- Encloses the water-cooled motor on top of a vertical grinding spindle and carries the spindle's top cap.
- Datum: the joint with the spindle housing (z 0).
- Below: recess 144 mm, six M6 threads on a 168 mm circle.
- Inside: the stator's cooling jacket, lands 134.06 mm, z 30 to 190, to be held without screws. It has O-rings at z 40 and 180 and a narrower waist from z 50 to 170 for the water. It is pushed in from above.
- Above, at z 280: cap with a 134.45 mm spigot, 4 mm long, and six M4 screws on a 142 mm circle.
- Cooling water: 3 bar, 2 L/min, through two G1/8 fittings.
- Motor torque: 8.8 N·m peak.
- Stands in a sleeve of 230 mm bore.
- 50 needed a year.

Cooling water touches the bore, so the housing is 303 stainless, turned from hollow bar. The bore is ground to 134 mm. The jacket is shrunk in with 0.06 mm interference, which holds it against the motor's torque, and it stands on a shoulder at z 30.

The body is 150 mm outside, which leaves an 8 mm wall, and 6.5 mm at the ports between relief and spot face: enough for the G1/8 threads and, at the top, for M4 screws. A 12 mm flange of 186 mm takes the M6 screws, and a 4 mm spigot centres it in the recess below.

Water enters at z 60 and leaves on the other side at z 160, so air is carried out at the top. Both ports open into 136 mm reliefs with chamfered edges. The jacket's lower O-ring has to slide past them, and a sharp port edge in the bore would cut it.

CAD program (OpenSCAD, mm):

```openscad
// Motor housing. The coolant ports open into chamfered reliefs, so that the jacket's lower O-ring passes them untouched.
// z 0 is the grinding wheel's face; the joint with the spindle housing lies at z 260.

$fn = 96;
eps = 0.01;

PORT_D = 9.73;  // G1/8, ISO 228
PORT_DEPTH = 8;
SPOT_D = 16;
SPOT_DEPTH = 0.5;
CAP_SPIGOT_D = 134.5;
PORT_RELIEF = [136, 14];  // diameter, width
BARREL_Z = [58, 260];
POCKET_D = 144;
NECK_D = 186;
CAN_D = 150;
CAN_TOP = 540;
TOP_CAP_T = 20;
JACKET_D = 134;
JACKET_Z = [290, 450];
CORE_Z = [320, 420];

// M6 clearance holes in the flange
CAN_SCREWS_CIRCLE = 168;
CAN_SCREWS_CLEARANCE = 6.6;
CAN_SCREWS_GRIP = 12;

// M4 threads for the top cap
TOP_CAP_SCREWS_CIRCLE = 142;
TOP_CAP_SCREWS_D = 4;
TOP_CAP_SCREWS_PITCH = 0.7;
TOP_CAP_SCREWS_LENGTH = 30;

edge = 1;         // chamfer of the proud edges
fine_edge = 0.5;  // chamfer at the can's top and in the lower bore

foot = BARREL_Z[1];
relief = PORT_RELIEF[0];
wide = PORT_RELIEF[1];


module circle_of(count, d, z, start = 0) {
    for (k = [0 : count - 1])
        rotate([0, 0, start + k * 360 / count])
            translate([d / 2, 0, z])
                children();
}

// The core hole goes two pitches deeper than the tap.
module blind_thread(d, depth, pitch) {
    translate([0, 0, -depth])
        cylinder(d = d, h = depth + eps);
    core_depth = depth + ceil(2 * pitch);
    translate([0, 0, -core_depth])
        cylinder(d = d - pitch, h = core_depth + eps);
}

module spindle_port(z, turn) {
    rotate([0, 0, turn])
        translate([CAN_D / 2 - SPOT_DEPTH, 0, z])
            rotate([0, -90, 0]) {
                translate([0, 0, -SPOT_DEPTH - eps])
                    cylinder(d = SPOT_D, h = SPOT_DEPTH + eps);
                translate([0, 0, -eps])
                    cylinder(d = PORT_D, h = PORT_DEPTH + eps);
            }
}

module body() {
    spigot = POCKET_D / 2 - 0.02;
    neck = NECK_D / 2;
    neck_top = foot + CAN_SCREWS_GRIP;
    can = CAN_D / 2;
    cap_spigot = CAP_SPIGOT_D / 2;
    jacket = JACKET_D / 2;
    jacket_top = JACKET_Z[1] + 2;
    bore = jacket - 4;

    rotate_extrude($fn = 360)
        polygon([
            // outside, upwards
            [spigot - edge, foot - 4],
            [spigot, foot - 4 + edge],
            [spigot, foot],
            [neck - edge, foot],
            [neck, foot + edge],
            [neck, neck_top - edge],
            [neck - edge, neck_top],
            [can, neck_top],
            [can, CAN_TOP - fine_edge],
            [can - fine_edge, CAN_TOP],
            // inside, downwards
            [cap_spigot + fine_edge, CAN_TOP],
            [cap_spigot, CAN_TOP - fine_edge],
            [cap_spigot, jacket_top],
            [jacket, jacket_top - edge],
            for (z = [CORE_Z[1], CORE_Z[0]]) each [
                [jacket, z + wide / 2 + edge],
                [relief / 2, z + wide / 2],
                [relief / 2, z - wide / 2],
                [jacket, z - wide / 2 - edge]
            ],
            [jacket, JACKET_Z[0]],
            [bore + fine_edge, JACKET_Z[0]],
            [bore, JACKET_Z[0] - fine_edge],
            [bore, foot - 4 + fine_edge],
            [bore + fine_edge, foot - 4]
        ]);
}

module housing() {
    difference() {
        body();

        // coolant out and in
        spindle_port(CORE_Z[1], 0);
        spindle_port(CORE_Z[0], 180);

        circle_of(6, CAN_SCREWS_CIRCLE, foot, 30)
            translate([0, 0, -eps])
                cylinder(d = CAN_SCREWS_CLEARANCE, h = CAN_SCREWS_GRIP + 2 * eps);

        // blind, with room under the screw
        circle_of(6, TOP_CAP_SCREWS_CIRCLE, CAN_TOP)
            blind_thread(
                TOP_CAP_SCREWS_D,
                ceil(TOP_CAP_SCREWS_LENGTH - TOP_CAP_T + 1.5 * TOP_CAP_SCREWS_PITCH),
                TOP_CAP_SCREWS_PITCH
            );
    }
}

housing();
```
